Operators turn a sample carousel by this handle and lift it off by it, about 1 kg with one hand. It also centres the carousel on its spindle. 60 a year; bench use, bare or gloved hands.

Heights from the floor of the carousel's recess:
- Recess 78 across, 4.5 deep, with a 20 mm hole through a 4.65 mm web.
- Three M4 countersunk screws, 12 long, come up through the web at radius 18.
- Spindle nose: 7.96 across, from −4.65 up to 13.35, its top chamfered 1 mm.
- Turning takes 0.28 N m.
- Someone may shove it sideways with 100 N.
- Keep the top below 45 mm.

Lifting needs an edge for the fingers and turning needs grip, so the knob has a 47 mm head over a rounded neck of about 40 mm, some 3.6 mm of undercut all round. A diamond knurl covers the head's rim. Turning then takes 280/23.5 = 12 N at the fingers.

It is turned from aluminium 6061-T6 and anodised, 32 mm high above the recess floor. The foot is 49 mm across, which leaves 4.5 mm of metal outside the three M4 threads. They are 9 mm deep for the 7.35 mm of screw that comes through the web.

A 19.96 mm spigot, 4.3 mm long, centres the knob in the carousel and stays short of the web's underside. The 8 mm bore runs right through and slides over the spindle nose with 0.04 mm play. It guides over more than 15 mm, so a sideways shove is held by the nose and not by the carousel's weight. A 10 mm chamfered mouth finds the nose when the carousel is lowered.

The model, in CadQuery:

```python
"""Knob."""

from math import radians, tan
import cadquery as cq

SLIP = 0.04  # off the shaft, for running and locating fits
LEAD = 0.5  # lead-in chamfer
PITCH = {3: 0.5, 4: 0.7, 5: 0.8, 6: 1, 8: 1.25}
KNOB_FOOT_D, KNOB_FOOT_H, KNOB_D, KNOB_H, KNOB_TOP_D, KNOB_BORE = 49, 15.5, 47, 32, 42, 8
KNOB_NECK_D, KNOB_NECK_Z, KNOB_NECK_R = 38, 20.5, 2
KNURL_FROM, KNURL_TO, KNURL_TEETH, KNURL_DEPTH = 25, 30.5, 100, 0.3
KNOB_SPIGOT_D, KNOB_SPIGOT_H, KNOB_SCREW_R = 20, 4.3, 18

FIT = 2 * LEAD
KNOB_OUT = [(KNOB_SPIGOT_D - SLIP - FIT, -KNOB_SPIGOT_H), (KNOB_SPIGOT_D - SLIP, LEAD - KNOB_SPIGOT_H), (KNOB_SPIGOT_D - SLIP, 0),
            (KNOB_FOOT_D, 0), (KNOB_FOOT_D, KNOB_FOOT_H), (KNOB_NECK_D, KNOB_NECK_Z), (KNOB_D, KNURL_FROM), (KNOB_D, KNURL_TO), (KNOB_TOP_D, KNOB_H)]
KNOB_IN = [(KNOB_BORE + 2 * FIT, -KNOB_SPIGOT_H), (KNOB_BORE, FIT - KNOB_SPIGOT_H), (KNOB_BORE, KNOB_H - 0.3), (KNOB_BORE + 0.6, KNOB_H)]
KNOB_TAP = (4, 9, 12)


def turned(contour):
    """A turned piece from its half section, given as (diameter, z) points."""
    points = [(d / 2, z) for d, z in contour]
    return cq.Workplane("XZ").polyline(points).close().revolve(360, (0, 0, 0), (0, 1, 0))


def point(d):
    """Length of a 118 degree drill's point."""
    return d / 2 / tan(radians(59))


def tapped(d, depth, drill_depth):
    """Cutter for a tapped hole that runs up from z = 0."""
    core = d - PITCH[d]
    return turned([(0, 0), (d, 0), (d, depth), (core, depth), (core, drill_depth), (0, drill_depth + point(core))])


def knurl(body, d, z0, z1, teeth):
    """A diamond knurl: two sets of V-grooves that lean 30 degrees each way."""
    groove = (
        cq.Workplane("XY")
        .polyline([(-KNURL_DEPTH, 0), (KNURL_DEPTH, -2 * KNURL_DEPTH), (KNURL_DEPTH, 2 * KNURL_DEPTH)])
        .close()
        .extrude(z1 - z0, both=True)
    )
    for lean in (-30, 30):
        cutter = groove.rotate((0, 0, 0), (1, 0, 0), lean).val()
        grooves = (
            cq.Workplane("XY", origin=(0, 0, (z0 + z1) / 2))
            .polarArray(d / 2, 0, 360, teeth)
            .eachpoint(lambda loc: cutter.moved(loc), useLocalCoordinates=True)
        )
        body = body.cut(grooves)
    return body


body = (
    turned([*KNOB_OUT, *reversed(KNOB_IN)])
    .edges(cq.selectors.NearestToPointSelector((0, 0, KNOB_NECK_Z)))
    .fillet(KNOB_NECK_R)
)

screw_hole = tapped(*KNOB_TAP).val()
screw_holes = (
    cq.Workplane("XY")
    .polarArray(KNOB_SCREW_R, 0, 360, 3)
    .eachpoint(lambda loc: screw_hole.moved(loc), useLocalCoordinates=True)
)
body = body.cut(screw_holes)

result = knurl(body, KNOB_D, KNURL_FROM, KNURL_TO, KNURL_TEETH)
```
